Between picks, a paper feeder's sprung stack plate must be held away from the pick tyre. A cam at each end of the pick shaft does this. View it from the shaft's gear end, where the shaft turns clockwise; the datum is the shaft's axis.

- Shaft end: 9.8 mm round with one flat 3.4 mm from the axis, its corners rounded 1.7 mm.
- The plate's straight rim, 2 mm wide, runs from 1.7 to 3.7 mm beyond the shaft's shoulder. There are 5.2 mm free beside the shoulder at the tighter end.
- At rest the rim is 21 mm from the axis, and its contact lies 126 degrees clockwise from the shaft's flat.
- The plate must start to rise within the first 20 degrees of a turn, be free to come within 9 mm of the axis, and be back at rest 45 degrees before the turn ends.
- The motor is off at rest.
- Rim force is up to 6 N, dry, one turn a sheet.
- 600 a year; one part for both ends.

With the motor off, the spring must not be able to turn the shaft. The resting part of the cam is therefore an arc of 21 mm radius about the axis, where the rim's force points at the axis and gives no torque.

The arc spans 82 degrees before its ends are rounded 4 mm. The resting contact lies 18 degrees from the end that leaves first, so the plate rises early in the turn. The other 64 degrees bring it back to rest well before the turn ends.

Opposite the arc the outline comes down to 7.5 mm from the axis, so the rim can reach 9 mm without touching. The bore's flat faces this low side, which leaves 3.9 mm of wall there.

Acetal slides dry on the metal rim. The outline is the same through the full thickness, so the cam is laser-cut from 5 mm sheet, which covers the rim with over 1 mm to spare on each side. The bore has 0.35 mm of play on the shaft.

CAD program (FreeCAD, mm):

```python
"""Release cam."""

import math

import FreeCAD as App
import Part
from FreeCAD import Vector

PICK_END_D = 10
PICK_FLAT = 1.5
CAM_R, CAM_T = 21, 5


def flatted(d, to_flat, way):
    """A disc with one flat, which faces that way."""
    half = math.sqrt((d / 2) ** 2 - to_flat ** 2)
    start, end = Vector(to_flat, half, 0), Vector(to_flat, -half, 0)
    arc = Part.Arc(start, Vector(-d / 2, 0, 0), end).toShape()
    flat = Part.LineSegment(end, start).toShape()
    face = Part.Face(Part.Wire([arc, flat]))
    return face.rotated(Vector(0, 0, 0), Vector(0, 0, 1), way)


def upright_edges(solid, points):
    """The vertical edges of a CAM_T thick solid that stand on these points."""
    middles = [p + Vector(0, 0, CAM_T / 2) for p in points]
    return [e for e in solid.Edges
            if any(e.CenterOfMass.distanceToPoint(m) < 0.01 for m in middles)]


def pick_end(play):
    d = PICK_END_D + play
    solid = flatted(d, d / 2 - PICK_FLAT, 90).extrude(Vector(0, 0, CAM_T))
    corners = [v.Point for v in solid.Vertexes if v.Z < CAM_T / 2]
    return solid.makeFillet(1.7, upright_edges(solid, corners))


dwell = [Vector(CAM_R * math.cos(math.radians(a)), CAM_R * math.sin(math.radians(a)), 0)
         for a in (-100, -60, -18)]
corners = [Vector(4, 7.5, 0), Vector(-8, 7.5, 0), Vector(-16, -8, 0)]

# the arc holds the stack plate at rest, the low side lets it rise
arc = Part.Arc(*dwell).toShape()
low_side = Part.makePolygon([dwell[2], *corners, dwell[0]])
cam = Part.Face(Part.Wire([arc, *low_side.Edges])).extrude(Vector(0, 0, CAM_T))
cam = cam.makeFillet(7, upright_edges(cam, corners))
cam = cam.makeFillet(4, upright_edges(cam, dwell[::2]))
cam = cam.cut(pick_end(0.15))

result = cam
Part.show(result)
```
